At the far end of a worm shaft, a screwed bush takes the end thrust. The block wanted here holds that bush on the end face of an aluminium cradle. Measure from that face and from the worm's axis.

- Cradle: 13.5 mm bore on the axis; M3 threads 9.5 mm to either side, 6.5 mm deep.
- Bush: M8 × 0.75 along its whole length, from 3 mm inside the face to 11.5 mm outside. Its last 1.5 mm are slotted for a screwdriver.
- The bush's lock nut is 4 mm thick, 13 mm across flats and 15 mm across corners, and tightens against the block.
- The fitter must be able to shift the axis 0.3 mm each way to set the gear mesh.
- Room: 8 mm below the axis, 11 mm above.
- Thrust: up to 325 N away from the cradle, when the drive is forced against its stop.
- 1,000 a year; dull and dark, for a laser lab.

Between the cradle and the bush's slot there are 10 mm, and the nut needs 4, so the block is 6 mm thick. That gives the bush eight turns of M8 × 0.75 thread.

Two M3 screws hold it, through 3.6 mm holes that allow the 0.3 mm shift each way. Their heads lie in recesses 3.2 mm deep, because the nut's corners sweep a 7.5 mm radius and would strike heads that start 6.75 mm from the axis.

A height of 13 mm leaves 1.5 mm below the block. Its weakest section is beside the thread, where 5 mm of width remains. With 325 N between screws 19 mm apart, bending there is 325 × 19 / 4 / 30 = 51 MPa, well inside what 6061-T6 carries.

The block is milled from bar with round ends, tapped, and anodised black to stay dull near the beams.

The model, in CadQuery:

```python
"""Tail block."""

import cadquery as cq

THRUST_D = 8
TAIL_W, TAIL_H, TAIL_T, TAIL_SINK = 28, 13, 6, (6.5, 3.2)
SHIFT_HOLE = 3.6  # the block shifts 0.3 each way on its screws to set the mesh
BLOCK_SCREW_Y = 9.5

block = (
    cq.Workplane("XY")
    .slot2D(TAIL_W, TAIL_H)
    .extrude(TAIL_T)
    .faces(">Z")
    .workplane(origin=(0, 0, TAIL_T))
    .hole(THRUST_D)
    .pushPoints([(x, 0) for x in (-BLOCK_SCREW_Y, BLOCK_SCREW_Y)])
    .cboreHole(SHIFT_HOLE, *TAIL_SINK)
)

result = block
```
